One rocker at the front of a mobile robot's base carries two casters and tilts 3° each way. It needs a pivot pin, 150 a year.

Put the datum in the middle of the rocker's hub, on the pivot axis. Two steel lugs, each 5 mm thick with a 20.2 mm hole, stand with their inner faces 25 mm to either side. Between them sits the hub, with two PTFE-lined bushes of 20.04 mm bore, each 15 mm deep in the hub's ends. The hub is 46 mm long. Each bush has a 1.5 mm flange outside the hub, which leaves 0.5 mm of play to its lug.

Load at a floor sill: 800 N across the pin, up to 22 mm off the middle, together with 600 N along the axis, acting 60 mm below it. The pin must not creep out, and a fitter must be able to draw it with a hand key. Nothing may stand out more than 15 mm beyond the lugs.

The bushes want a smooth, straight 20 mm journal, so I start from ground C45 bar and leave the diameter alone. It only has to be cut, faced to 60 mm and chamfered 1 mm at both ends. The finish is blackened.

Sixty millimetres is the distance over the lugs' outer faces. A washer wider than the hole, screwed to each end, then holds the pin both ways with no groove or cross hole in the loaded length. Each end has an M8 thread 16 mm deep. An M8 x 16 screw through a 3 mm washer uses 13 mm of it, and the two holes leave solid steel in the middle.

The sill tilts the hub: 600 × 60 + 800 × 22 = 53,600 N mm, over 31 mm between bush centres, is about 1,730 N. With half the direct load, one bush presses with 2,130 N, 12 mm from its lug. At the drilled section that is about 33 N/mm² at most, low for this steel.

The model, in FreeCAD:

```python
"""Cross axle."""

import FreeCAD as App
import Part
from FreeCAD import Vector

PITCH = {2: 0.4, 3: 0.5, 4: 0.7, 5: 0.8, 6: 1, 8: 1.25}
WEB_T = 5
PIVOT_D = 20
HUB_L = 46
BUSH_FLANGE = 1.5
END_PLAY = 0.5
FLIP = App.Placement(Vector(0, 0, 0), App.Rotation(Vector(1, 0, 0), 180))


def drill(shape, places, d, depth):
    """Tapped blind holes that go down from each place."""
    pitch = PITCH[d]
    core = d - pitch
    drilled = depth + 3 * pitch
    tip = 0.3 * core
    thread = Part.makeCylinder(d / 2, depth + 0.5, Vector(0, 0, -depth))
    bore = Part.makeCylinder(core / 2, drilled, Vector(0, 0, -drilled))
    point = Part.makeCone(0, core / 2, tip, Vector(0, 0, -drilled - tip))
    hole = thread.multiFuse([bore, point]).removeSplitter()
    return shape.cut([hole.transformed(place.toMatrix()) for place in places])


HUB_HALF = HUB_L / 2 + BUSH_FLANGE + END_PLAY
CROSS_AXLE = 2 * (HUB_HALF + WEB_T)

length = CROSS_AXLE

axle = Part.makeCylinder(PIVOT_D / 2, length, Vector(0, 0, -length / 2))
axle = axle.makeChamfer(1, [e for e in axle.Edges if isinstance(e.Curve, Part.Circle)])

end = App.Placement(Vector(0, 0, length / 2), App.Rotation())
axle = drill(axle, [end, FLIP * end], 8, 16)

result = axle
Part.show(result)
```
